Behind the tilting head of a welding positioner, a pair of ribs holds the foot of a light torch post.
- The ribs stand on a steel plate, 46 mm wide and 48 mm high, with 5 mm between them for the post's flat tongue.
- Four M5 screws with 10 mm washers hold the plate, 15 mm to each side of its middle and 16 mm above and below it. They must stay accessible.
- An M8 bolt crosses both ribs and the tongue, 19.25 mm out from the plate at mid height, and clamps the post at any angle.
- Post and torch: 3 kg with the centre 300 mm out, so 8.8 N m on the pair.
- 1,200 ribs a year.

A flat plate on edge suits this load, so each rib is laser cut from 5 mm S235 and welded on. With 5 mm between them, the outer faces are 7.5 mm from the middle and 2.5 mm clear of the washers. A fillet weld of 3 mm throat is 4.2 mm wide and would run under the washers, so each rib is welded on its outer face along the middle 20 mm only, between them. The two welds have a section modulus of 400 mm³, so 8.8 N m gives 22 MPa there.

The rib is 40 mm high at the weld and tapers to 20 mm at the tip, 32 mm out. At the bolt it is still 28 mm high. Less the 8.5 mm hole, the pair has a section modulus of about 1,270 mm³, so 8.8 N m gives 7 MPa.

The hole leaves 8.5 mm of steel toward the tip, one hole diameter. The two outer corners are rounded to 5 mm, since hands work there. The rib is symmetrical about its middle line, so it cannot be welded on the wrong way up.

The model, in OpenSCAD:

```openscad
// Post rib.

$fn = 96;

PLATE = 5;  // thickness of the rib; also the radius of its outer corners
RIB_H = 40;
RIB_L = 32;
RIB_TIP = 10;
RIB_HOLE = 8.5;

// centres of the outer corners, tangent to the end and to the sloping sides
slope = (RIB_H / 2 - RIB_TIP) / RIB_L;
corner_x = RIB_L - PLATE;
corner_y = RIB_H / 2 - slope * corner_x - PLATE * sqrt(1 + slope * slope);

module outline() {
    difference() {
        hull() {
            polygon([[0, -RIB_H / 2], [corner_x, 0], [0, RIB_H / 2]]);
            for (y = [-corner_y, corner_y])
                translate([corner_x, y])
                    circle(r = PLATE);
        }
        translate([RIB_L - 1.5 * RIB_HOLE, 0])
            circle(d = RIB_HOLE);
    }
}

module rib() {
    linear_extrude(height = PLATE)
        outline();
}

rib();
```
